Three of these posts hang the base plate of a packing robot from the roof of its cell, which makes 300 a year. Taking the plate's top face as datum, the roof pad lies 220 mm above it, and an M16 bolt comes down through the pad on the post's axis. The plate is 25 mm thick; on the same axis it has a recess 32 mm across and 5 mm deep, and a 17.5 mm hole for an M16 x 50 screw from below. Each move of the robot reverses the load, up to 1.3 kN along the post and 120 N across it, and sway shows at the tool. Cables leave a circle of 70 mm free around the axis. Fitters lift the robot into the roof, so weight counts; the hall is dusty.

Sway matters more than strength here, so the post is a thick aluminium bar, turned. With both ends held, 120 N across a 50 mm waist moves it only about 0.005 mm. Leaving the full 64 mm diameter all along would add half a kilogram for nothing.

The ends do need the 64 mm, to spread the bolts' clamping force. They keep it for 20 mm and then taper over 14 mm, so both M16 threads, 32 mm deep, end before the waist begins. The screw from below engages 29 mm, or 1.8 diameters.

A spigot of 31.8 mm, 4 mm long, centres the post in the plate's recess. It stops 1 mm short of the floor, so the broad shoulder seats and not the spigot.

The model, in CadQuery:

```python
"""Roof post. Hangs the base from the cell's roof beams by an M16 bolt."""

from math import radians, tan
import cadquery as cq

LEAD_IN = 0.5
GLUE_GAP = 0.1
PITCH = {3: 0.5, 4: 0.7, 5: 0.8, 6: 1, 8: 1.25, 16: 2, 17: 1}
POST_D = 64
POST_WAIST = 50
POST_H = 220
POST_COLLAR = 20
POST_SPIGOT, POST_SPIGOT_H, POST_THREAD, POST_TAP = 32, 4, 16, 32


def turned(points):
    """A half section (radius, z), turned about Z."""
    return cq.Workplane("XZ").polyline(points).close().revolve(360, (0, 0, 0), (0, 1, 0))


def tapped(d, depth):
    """Blind tapped hole: the thread at its major diameter, the core hole three pitches deeper."""
    core = (d - PITCH[d]) / 2
    end = depth + 3 * PITCH[d]
    return turned([(0, 0), (d / 2, 0), (d / 2, depth), (core, depth), (core, end), (0, end + core * tan(radians(20)))])


def post_profile():
    spigot, r, waist = POST_SPIGOT / 2 - GLUE_GAP, POST_D / 2, POST_WAIST / 2
    taper = 2 * (r - waist)
    return [(spigot - LEAD_IN, -POST_SPIGOT_H), (spigot, LEAD_IN - POST_SPIGOT_H), (spigot, 0), (r - 1, 0), (r, 1), (r, POST_COLLAR), (waist, POST_COLLAR + taper),
            (waist, POST_H - POST_COLLAR - taper), (r, POST_H - POST_COLLAR), (r, POST_H - 1), (r - 1, POST_H)]


thread = tapped(POST_THREAD, POST_TAP)

result = (
    turned([(0, -POST_SPIGOT_H), *post_profile(), (0, POST_H)])
    .cut(thread.translate((0, 0, -POST_SPIGOT_H)))
    .cut(thread.rotate((0, 0, 0), (1, 0, 0), 180).translate((0, 0, POST_H)))
)
```
